A restaurant robot drives on two wheels that rise and fall on sprung arms. Each wheel needs a cover that keeps shoes and hems off tyre and arm, and splashes out of the electronics above the floor plate.

Datum: x outward from the robot's middle, y rearward from the axle, z up from the floor.
- Tyre: 170 diameter, 46 wide, centred at x 141, z 85. It rises 10 while moving 4.5 forward, and drops 10 while moving 3 back.
- Arm and pivot: x 66 to 113, y −90 to 82. The motor cable hangs at x 58 and is 6 thick.
- Floor plate: z 100 to 104.8, with an opening x 109.2 to 169.1, y ±93.1.
- A steel wall closes the tyre's space inboard above the plate: outer face x 109.2, top z 186.
- Body side: x 178.5. Other parts start at z 186.
- Stay above z 35, for ramps.
- Wet floors, knocks from shoes.
- 2,000 a year, for both sides.

The guard has to shield the arm below the floor plate and house the tyre above it. One sheet does both: 1.52 mm DC01, laser-cut and folded, then welded to plate and wall and painted with them.

The outer side carries two ends and a roof, all folded from it. Below the plate the ends run inboard to x 55, the cable's far side, and butt against the plate's underside. Above it they stop 0.1 mm short of the steel wall, ready for welding.

The raised tyre decides the clearances: 2 mm ahead of it, and 3.5 mm above and outside. The roof's top is at z 185, 1 mm below the parts above it. At z 186 it would leave no gap to them, and paint or a fold slightly out would make them collide. The lower edge is at z 43. Notches at the upper corners let the folds meet without tearing. Left open, about 4 by 3 mm each, they and the 0.1 mm seams between roof and ends would let splashes through to the electronics. So notches and seams are TIG-welded shut before painting, with a copper bar held behind the notches. This is done once the guard is up through the plate's opening, where 0.1 mm of play leaves no room for a bead.

The shape is the same fore and aft, so one part, turned round, fits both sides.

CAD program (CadQuery, mm):

```python
"""Wheel guard. A skirt under the floor plate, and over it the tyre's housing, which the steel wall closes: the outer of the arm's two cheeks.

The origin lies on the guard's outer face, level with its lower edge: at x 169, y 0, z 43 from the brief's datum.
"""

import cadquery as cq

SHELL = 1.52
HEAVY = 4.76
CHEEK_T = HEAVY
FIT_UP = 0.1  # between pieces that are welded edge to face
FLOOR_Z = 100
GUARD_X0, GUARD_X1, GUARD_Y, GUARD_Z = 55, 169, 93, 43
GUARD_TOP = 185  # the guard rises through the floor plate and houses the tyre, and ends 1 below the parts above it
WHEEL_X = 141
SHAFT_END = -63
ARM_T, ARM_X = 25, WHEEL_X + SHAFT_END + 12.5
BUSH_FLANGE = 1
END_PLAY = 0.8  # of the arm between its welded cheeks, and of its pin, before the powder coat
CHEEK_GAP = ARM_T + 2 * BUSH_FLANGE + END_PLAY
OUTER_CHEEK_X = ARM_X + (CHEEK_GAP + CHEEK_T) / 2
HOUSING_X = OUTER_CHEEK_X + CHEEK_T / 2

skirt, housing, top, bend = GUARD_X1 - GUARD_X0, GUARD_X1 - HOUSING_X - FIT_UP, GUARD_TOP - GUARD_Z, 2 * SHELL

inside = (
    cq.Workplane("XY", origin=(-skirt, 0, 0))
    .box(skirt - SHELL, 2 * (GUARD_Y - SHELL), top - SHELL, centered=(False, True, False))
    .edges("|Z and >X")
    .fillet(SHELL)
)
behind_housing = cq.Workplane("XY", origin=(-housing - skirt, 0, FLOOR_Z - GUARD_Z)).box(
    skirt, 2 * GUARD_Y, top, centered=(False, True, False)
)
# bend relief, welded shut like the seams between roof and ends
relief = cq.Workplane("XY", origin=(0, 0, top - bend)).box(
    2 * (bend + 1), 2 * GUARD_Y, bend, centered=(True, True, False)
)
walls = (
    cq.Workplane("XY", origin=(-skirt, 0, 0))
    .box(skirt, 2 * GUARD_Y, top - SHELL, centered=(False, True, False))
    .edges("|Z and >X")
    .fillet(bend)
    .cut(inside)
    .cut(behind_housing)
    .cut(relief)
)

roof_bend = (
    cq.Workplane("XZ")
    .moveTo(0, top - 10)
    .lineTo(0, top - bend)
    .tangentArcPoint((-bend, bend), relative=True)
    .lineTo(-housing, top)
    .lineTo(-housing, top - SHELL)
    .lineTo(-bend, top - SHELL)
    .tangentArcPoint((SHELL, -SHELL), relative=True)
    .lineTo(-SHELL, top - 10)
    .close()
    .extrude(GUARD_Y - bend, both=True)
)
roof = cq.Workplane("XY", origin=(-housing, 0, top - SHELL)).box(
    housing - bend - 1, 2 * (GUARD_Y - SHELL - FIT_UP), SHELL, centered=(False, True, False)
)

result = walls.union(roof_bend).union(roof)
```
